This cross member joins the two sides of a drone's frame and carries a rotor arm at its middle. Datum: its centre; x along it, y toward the battery bay, z up, in mm.

Requirements:
- It fits between side beams whose faces are at x ±139. Sawing scatter must not force them apart.
- Corner brackets grip it top and bottom from |x| 94 outward, in forks 59.1 high and 30 wide.
- Vertical fixings through both: M5 bolts at (±104, 7) and (±116, -2); 6 mm spring pins at (±104, -7) and (±128, 7).
- The arm's carrier lies on the outer side, with M5 threads at x ±35, z ±21.7. Its bolts are put in from the bay.
- A deck on 3 mm spacers is held by M3 screws at (±64, 9).
- At full thrust the side arms bend the beam with 313 N m, and the arm at its middle twists it with 244 N m.
- 600 a year, outdoors.

Bending over a short span, with fixings through it both ways, suits a hollow profile. I use a 6061 extrusion 60 x 30 mm, with 5 mm flanges, one 4 mm wall and one of 2.5 mm.

The thick wall faces the bay, where the carrier's bolt heads pull on it, so no spacers are needed inside. The flanges take the M3 threads and the clamp load of the M5 bolts.

The beam is sawn 277.2 mm long. That leaves 0.4 mm at each end: the side beams still stop it near enough for the pins to place it, and a long cut doesn't spread the frame. Its ends are milled to 59 mm for the forks.

The weakest section is at x 104, where a bolt and a pin pass side by side. About 6,500 mm³ is left there, so 313 N m gives 48 MPa. Half the twist goes to each end, and puts about 17 MPa of shear into the thin wall of the closed section.

CAD program (FreeCAD, mm):

```python
"""End beam. Here y runs along it and x toward the bay; the heads of the carrier's bolts bear on its thick wall."""

import math
import FreeCAD as App
import Part
from FreeCAD import Vector


def sin(angle):
    return math.sin(math.radians(angle))


def cos(angle):
    return math.cos(math.radians(angle))


CLEAR = {3: 3.4, 4: 4.5, 5: 5.5, 6: 6.6}
DOWN = Vector(0, 0, -1)
BOTH = (1, -1)
CORNERS = ((1, -1), (1, 1), (-1, 1), (-1, -1))
AXIS_Z = 560
DIHEDRAL = 8
END_Y, END_Z = 415, 579
BEAM_W, BEAM_H, BEAM_WALL, BEAM_R = 30, 60, 2.5, 3
BEAM_FLANGE, THICK_WALL = 5, 4  # top and bottom, and one wall: they take a thread, or a bolt's pull without a spacer
LAND_H, LAND_R, LEAD_IN = 59, 6.5, 0.8  # the beams' ends are milled to fit the brackets' forks
BEAM_X, FRAME_Y = 154, 273
BEAM_IN = BEAM_X - BEAM_W / 2
END_BEAM_Y = FRAME_Y - BEAM_W / 2
END_GAP = 0.4  # from an end beam's sawn end to the side beam, which stops it near enough for the pins to place it
CHEEK_X = 94
END_PINS = [(104, END_BEAM_Y + 7), (128, END_BEAM_Y - 7)]  # they carry an arm's moment, 2.4 kN each
END_BOLTS = [(104, END_BEAM_Y - 7), (116, END_BEAM_Y + 2)]  # clear of the cheek's root and its outer edge, where the stress is highest
DECK_SCREWS = [(side * 64, 249) for side in BOTH]  # through spacers into the end beams
BASE_HALF = 28
BASE_BOLT_RISE = 1
PORT_Y, PORT_D = 35, 13
PORT_Z = BASE_HALF - PORT_D / 2
BASE_FROM = (FRAME_Y - END_Y) / cos(DIHEDRAL)

BASE_PORTS = [(y * PORT_Y, z * PORT_Z + BASE_BOLT_RISE) for y, z in CORNERS]
BASE_BOLTS = [(x, END_Z + BASE_FROM * sin(DIHEDRAL) + z / cos(DIHEDRAL)) for x, z in BASE_PORTS]


def rounded_bar(x, width, height, half_length, radius):
    """A bar along y, from x on, with its long edges rounded."""
    bar = Part.makeBox(width, 2 * half_length, height, Vector(x, -half_length, -height / 2))
    return bar.makeFillet(radius, [e for e in bar.Edges if e.BoundBox.YLength > half_length])


END_LANDS = (CHEEK_X - 1, BEAM_IN - END_GAP)


def beam_lands(start, end):
    """What is milled from top and bottom of both ends of a beam."""
    land, near, far = LAND_H / 2, start - LAND_R, end + LAND_R
    x = -BEAM_W
    top = land + LAND_R
    a = Vector(x, near, top)
    b = Vector(x, start, land)
    middle = Vector(x, start - LAND_R * cos(45), top - LAND_R * sin(45))
    arc = Part.Arc(a, middle, b).toShape()
    lines = Part.makePolygon([
        b,
        Vector(x, end - LEAD_IN, land),
        Vector(x, far, land - LEAD_IN - LAND_R),
        Vector(x, far, top),
        a,
    ])
    cut = Part.Face(Part.Wire([arc] + lines.Edges)).extrude(Vector(2 * BEAM_W, 0, 0))
    cuts = [cut, cut.mirror(Vector(0, 0, 0), Vector(0, 0, 1))]
    return cuts + [c.mirror(Vector(0, 0, 0), Vector(0, 1, 0)) for c in cuts]


def beam_blank(lands):
    """The beam with its thick wall toward +x, and its ends milled."""
    outside = rounded_bar(-BEAM_W / 2, BEAM_W, BEAM_H, lands[1], BEAM_R)
    inside = rounded_bar(
        -BEAM_W / 2 + BEAM_WALL,
        BEAM_W - BEAM_WALL - THICK_WALL,
        BEAM_H - 2 * BEAM_FLANGE,
        lands[1] + 1,
        BEAM_R - BEAM_WALL,
    )
    return outside.cut(inside).cut(beam_lands(*lands))


SPRING_PIN_D = 6  # nominal diameter: that of the drilled hole
END_FIXINGS = ((CLEAR[5], END_BOLTS), (SPRING_PIN_D, END_PINS))

# each hole: at, along, diameter, depth
END_BEAM_HOLES = []
for d, places in END_FIXINGS:
    for x, y in places:
        for side in BOTH:
            END_BEAM_HOLES.append((Vector(END_BEAM_Y - y, side * x, LAND_H / 2), DOWN, d, BEAM_H))
for x, z in BASE_BOLTS:
    END_BEAM_HOLES.append((Vector(BEAM_W / 2, x, z - AXIS_Z), Vector(-1, 0, 0), CLEAR[5], BEAM_W + 1))
for x, y in DECK_SCREWS:
    END_BEAM_HOLES.append((Vector(END_BEAM_Y - y, x, BEAM_H / 2), DOWN, 3, BEAM_FLANGE + 1))

beam = beam_blank(END_LANDS)
beam = beam.cut([Part.makeCylinder(d / 2, depth, at, along) for at, along, d, depth in END_BEAM_HOLES])

result = beam.removeSplitter()
Part.show(result)
```
